Water enters a firefighting robot at its tail and has to reach the cannon near the front. This pipe is the straight run between.
- Front end: butts on a cast aluminium elbow, 76 outside, 62 bore.
- Rear end, 625 further back: butts on a threaded nipple of the same section.
- A support plate fits round it and two small stays stand on it, all on its 76 mm outside.
- 30 L/s at 8 bar, with surges to 12 bar.
- Its joints are permanent and must stay tight while hoses tug at the tail.
- Keep it light, and easy on the flow.

Both neighbours are 76 outside and the distance is given, so the wall is what I choose. I take standard 6061 tube, 76 x 5, sawn to 625. It welds to the elbow and the nipple, and its support and stays can be welded straight onto it.

Hoop stress at 12 bar is 1.2 × 66 / 10 = 8 MPa, very little even for metal softened by welding. A thinner wall would hold the water, but three plates and two butt joints are welded to this tube, and 5 mm stands that without burning through.

Matching the neighbours' 7 mm wall would cost 0.7 kg on top of 1.9 and gain nothing. The wider bore slows the water from 10 to about 9 m/s. It leaves a step of 2 mm at each end, which I accept.

CAD program (OpenSCAD, mm):

```openscad
// Feed pipe.

$fn = 96;

PIPE_D = 76;
PIPE_END_Y = 440;
FEED_WALL = 5;
YAW_Y = -235;
TIGHT_R = 50;

FEED_START = YAW_Y + TIGHT_R;

eps = 0.01;

module tube(bore, outside, length) {
    difference() {
        cylinder(d = outside, h = length);
        translate([0, 0, -eps])
            cylinder(d = bore, h = length + 2 * eps);
    }
}

tube(PIPE_D - 2 * FEED_WALL, PIPE_D, PIPE_END_Y - FEED_START);
```
